- The floor of a gas-filled switchgear tank is a 2.5 mm stainless 304 sheet, 1,177 mm long and 259 mm deep inside. This part keeps it from bulging.
- Four of them run from front wall to back wall at a pitch of 236 mm. A vent opening of 180 mm lies between the middle two.
- The floor is folded up into the front wall with an inside radius of 2.5 mm. The back wall is a flat sheet, welded on last.
- Load: 38 kPa of gas pressure, downwards.
- Measured from the inner floor, the lowest live metal is at 67 mm. It needs 45 mm of gas to anything earthed, and nothing sharp may face it.
- The gas is dry SF6; the room has -25 to 40 °C.
- Needed: 4,000 a year.

Only 67 − 45 = 22 mm of height is free above the floor, so I use a flat bar on edge, 20 mm high. It leaves 47 mm of gas.

It is laser cut from 4 mm plate of 304, which welds to the tank. Tumbling rounds the edges, because they face live parts.

Each rib carries 0.038 × 236 = 9 N/mm. Taken as simply supported over 259 mm, this is 9 × 259²/8 = 75 N m. The bar alone has a section modulus of 4 × 20²/6 = 267 mm³ and would see 280 MPa, above the yield of about 210. Welded down, it works with the floor. With a 50 mm strip of sheet as its flange the modulus is about 530 mm³ and the stress about 142 MPa.

The length of 259 mm reaches both walls, so that each end can be welded. The two lower corners have a radius of 3 mm and clear the fold. As both ends are alike, the rib cannot be put in the wrong way round.

The model, in build123d:

```python
"""Floor rib. Stands on edge on the tank's floor, against the gas pressure."""

import math
from build123d import *

RIGHT = (1, 0, 0)
TANK_T = 2.5
TANK_FRONT = 346
TANK_BACK = 610
TANK_SPAN = TANK_BACK - TANK_FRONT - 2 * TANK_T
FLAT_RIB_T = 4
FLOOR_RIB_H = 20


def outline(corners):
    """A sketch through corners (a, b) or (a, b, radius)."""
    points, runs = [Vector(*c[:2]) for c in corners], []
    for k, corner in enumerate(corners):
        here = points[k]
        if len(corner) < 3 or not corner[2]:
            runs.append([here])
            continue
        back, on = (points[k - 1] - here).normalized(), (points[(k + 1) % len(points)] - here).normalized()
        half, radius = math.acos(back.dot(on)) / 2, corner[2]
        reach = radius / math.tan(half)
        runs.append([here + back * reach, here + (back + on).normalized() * (radius / math.sin(half) - radius), here + on * reach])
    with BuildSketch(mode=Mode.PRIVATE) as sketch:
        with BuildLine():
            for run, after in zip(runs, runs[1:] + runs[:1]):
                if len(run) == 3:
                    ThreePointArc(*run)
                Line(run[-1], after[0])
        make_face()
    return sketch.sketch


def along_x(sketch, x0, x1, mode=Mode.ADD):
    """Extrudes a sketch in (y, z)."""
    extrude(Plane.YZ.offset(x0) * sketch, x1 - x0, dir=RIGHT, mode=mode)


length = TANK_SPAN
high = FLOOR_RIB_H

end = length / 2
with BuildPart() as part:
    along_x(outline([(-end, 0, 3), (end, 0, 3), (end, high), (-end, high)]), -FLAT_RIB_T / 2, FLAT_RIB_T / 2)

result = part.part
```
